Users of our tagging gun change needles by hand. This part holds the needle and frees it with half a turn.

Datum: the axis of a 3.55 mm cross bore in the body. The bore runs from a recess floor, 7.0 mm right of the parting plane, to a boss face 3.7 mm left of it. The needle's axis lies in the parting plane, 2.7 mm below the bore. Its shank is 4 mm in diameter, with a notch that continues the bore.

The recess reaches 13.7 mm behind the bore. It is 3.5 mm deep from 7.7 mm behind the bore on; ahead of that the nose tapers, and at the bore the recess is only 0.65 mm deep. A rib, 2.05 mm below the bore's axis and cut away to a radius of 2.6 mm round it, stops the turn at both ends. A pip 11.7 mm behind and 3 mm above the bore stands 0.7 mm off the floor, to keep the part shut.

The part goes in from the right and must stay in without tools. A jam pushes the needle forward with 94 N. Indoors, 200,000 a year.

Half a turn must change the shaft from blocking the shank to clearing it, so a round shaft with a relief on one side is enough. I mould it in acetal, which springs well, as one piece with its lever.

- **Shaft:** 3.4 mm. Shut, it stands 1.0 mm deep in the shank's notch. The 94 N of a jam gives about 11 MPa in single shear.
- **Relief:** a hollow of 2.25 mm radius. Turned toward the shank, it clears it by 0.25 mm.
- **Barbs:** the left end is split 1.2 mm wide, and its two barbs spring through the bore and open 0.3 mm a side behind the boss. The split ends 0.5 mm short of the needle's axis, so the shaft is solid there.
- **Lever:** 13 mm long, 4 mm wide and 1.3 mm thick, with a knob for the finger. The knob ends 0.3 mm below the skin; at the bore, where the nose tapers, the lever stands 0.75 mm proud. It lifts 0.6 mm over the pip, a strain of about 1.3 % for a moment.

The mould parts along the shaft, so split, relief and barbs all draw.

The part in FreeCAD (millimetres):

```python
"""Needle lock."""

import FreeCAD as App
import Part
from FreeCAD import Vector

HALF = 10.5
FIT = 0.15
AXIS = 115.5
CHEEK = 3
RECESS = 7
SHANK_D = 4
LOCK = (7.3, AXIS + 2.7)
LOCK_D = 3.4
LOCK_FACE = CHEEK + 0.7
SPLIT = 1.2
LOCK_LEVER = 13
LEVER_W = 4
LEVER_T = 1.3
HUB_R = 2.4

X = Vector(1, 0, 0)
Y = Vector(0, 1, 0)
Z = Vector(0, 0, 1)


def round_edges(box, axis, radius):
    """The box with its edges along axis rounded."""
    edges = [e for e in box.Edges if abs(e.tangentAt(e.FirstParameter).dot(axis)) > 0.99]
    return box.makeFillet(radius, edges)


r, neck = LOCK_D / 2, -LOCK_FACE - 0.1
barb = r + FIT / 2 + 0.3

# two barbs
barbs = (
    Part.makeCone(r - 0.3, barb, 0.9, Vector(0, neck - 1.2, 0), Y)
    .fuse(Part.makeCylinder(barb, 0.3, Vector(0, neck - 0.3, 0), Y))
    .common(Part.makeBox(4 * r, HALF, 1.2, Vector(-2 * r, -HALF, -0.6)))
)
shaft = Part.makeCylinder(r, RECESS + 1 - (neck - 1.2), Vector(0, neck - 1.2, 0), Y)

# lever
lever = Part.makeBox(LOCK_LEVER, LEVER_T, LEVER_W, Vector(0, RECESS + 0.1, -LEVER_W / 2))
lever = round_edges(lever, Y, 1)
hub = Part.makeCylinder(HUB_R, LEVER_T, Vector(0, RECESS + 0.1, 0), Y)
# its knob
knob = Part.makeCylinder(
    (LEVER_W - 1) / 2,
    HALF - 0.3 - (RECESS + 1),
    Vector(LOCK_LEVER - LEVER_W / 2, RECESS + 1, 0),
    Y,
)

# the split that springs the barbs ends short of the needle's axis, so that the shank bears on the solid shaft
split = Part.makeBox(SPLIT, HALF, 2 * LOCK_D, Vector(-SPLIT / 2, -0.5 - HALF, -LOCK_D))
split = round_edges(split, Z, 0.5)
# relief that frees the needle
relief = Part.makeCylinder(
    SHANK_D / 2 + 0.25, 2 * LOCK_D, Vector(-LOCK_D, 0, LOCK[1] - AXIS), X
)

result = shaft.multiFuse([barbs, lever, hub, knob]).cut(split).cut(relief).removeSplitter()
Part.show(result)
```
